Join a pool robot's brush tube to the hub that carries and turns it. The same part goes in both ends of the tube.

Axial positions are from mid-tube. The tube is PVC, 44.45 mm outside, 2 mm wall, ending at 126. The hub enters from outside as far as 115. It is a 14 mm D, flat 5.6 mm from centre, tapered 0.55° a side to 13.8 and 5.5 mm at 115, and hollow: its bore is an 8.3 mm D with the flat 3.15 mm from centre at 115, narrowing 0.52° a side to 8.0 and 3.0 mm at an internal seat at 130. A 2.9 mm screw comes through that seat. The hub runs in a bush centred at 132, so nothing wider than the hub may pass 128.4.

A jammed brush puts 1.4 N m of torque on the hub, and the gear outside the bush bends it with about 124 N at 144. The brush floods. We use 60,000 a year.

The gear force acts 12 mm outside the bush, so the joint sees 124 × 12 = 1.5 N m of bending as well as 1.4 N m of torque. A deep D-socket takes both on the hub's outside, from 114.5 to 128, with almost no clearance. That leaves the screw only to hold the hub in.

The screw bites in a D-shaped peg that stands inside the hub's bore and ends at its seat.

PVC is chosen because it glues to the PVC tube. The plug enters the bore with 0.03 to 0.17 mm of radial clearance for the adhesive, and a 2 mm flange stops on the tube's end.

A solid plug 40 mm across would sink and warp in injection moulding. Instead, the socket has a wall of about 2.5 mm, tied to the outer wall by six 2 mm ribs with rounded pockets between them. Behind the flat that wall is 4 mm thick; sink there would loosen the fit, so gauge the flat on the first mouldings. Three 5 mm holes in the floor let the tube flood and drain. They stop 4 mm short of the tube's wall, so at least 15 ml stays in it when it lies level.

The part in CadQuery (millimetres):

```python
"""Brush end. A plug for the brush's tube. Its ribbed socket takes the bending and the torque of the hub, the peg inside it the screw; z runs outward from mid-tube."""

import math
import cadquery as cq

SIDES = (1, -1)  # the two ribs beside a pocket
WALL = 2.5
DRAFT = 0.6
COVE = 1.3
SMALL_PILOT = 2.3
SHAFT_D, SHAFT_FLAT, SHAFT_END = 8, 3, 130
JOURNAL_D = 14
JOURNAL_FLAT = 5.6
JOURNAL_START = 115
BRUSH_HALF = 128
CORE_D = 44.45
CORE_WALL = 2


def tan(degrees):
    return math.tan(math.radians(degrees))


def at_z(z):
    return cq.Workplane("XY", origin=(0, 0, z))


def dee(plane, d, flat):
    """A circle with a flat toward +x."""
    v = math.sqrt(d * d / 4 - flat * flat)
    return plane.moveTo(flat, v).threePointArc((-d / 2, 0), (flat, -v)).close()


def turned(plane, *corners):
    """Revolves a section of (radius, z) about z."""
    return cq.Workplane(plane).polyline(corners).close().revolve(360, (0, 0), (0, 1))


def hub_outline(z, grow=0):
    """The flatted, tapered end of the hub."""
    grow += (z - JOURNAL_START) * tan(0.55) - 0.1
    return dee(at_z(z), JOURNAL_D + 2 * grow, JOURNAL_FLAT + grow).val()


r, hub, face, floor = CORE_D / 2, JOURNAL_D / 2 + WALL + 0.15, BRUSH_HALF, JOURNAL_START - 0.5

end = turned(
    "XZ",
    (0, floor - WALL),
    (r - CORE_WALL - 0.17, floor - WALL),
    (r - CORE_WALL - 0.03, face - 2),
    (r - 0.2, face - 2),
    (r - 0.2, face),
    (0, face),
)
end = end.faces("<Z").edges().fillet(COVE + WALL)

# between the socket, the outer wall and two ribs
cell = turned("YZ", (hub, floor), (r - 4.5, floor), (r - 4.35, face), (hub - 0.15, face))
for s in SIDES:
    rib_side = cq.Location((0, 0, 0), (0, 0, 1), 30 * s) * cq.Location((0, -s, floor), (1, 0, 0), s * (90 - DRAFT))
    cell = cell.intersect(cq.Workplane(cq.Plane(rib_side)).rect(100, 100).extrude(50))
cell = cell.edges("not >Z").fillet(COVE)
for i in range(6):
    end = end.cut(cell.rotate((0, 0, 0), (0, 0, 1), 60 * i))

socket = cq.Solid.makeLoft([hub_outline(floor, 0.02), hub_outline(face - 0.5, 0.02), hub_outline(face, 0.5)], True)
end = end.cut(cq.Workplane(obj=socket))

peg = dee(at_z(floor), SHAFT_D + 0.1, SHAFT_FLAT + 0.05).extrude(SHAFT_END - floor, taper=0.52)
end = end.union(peg)

# cored hole for a thread-forming screw
end = end.cut(at_z(SHAFT_END).circle((SMALL_PILOT + 0.1) / 2).extrude(-19, taper=0.55))

end = end.cut(at_z(floor).polarArray(13.7, 0, 360, 3).circle(5 / 2).extrude(-WALL))  # it floods through these

result = end
```
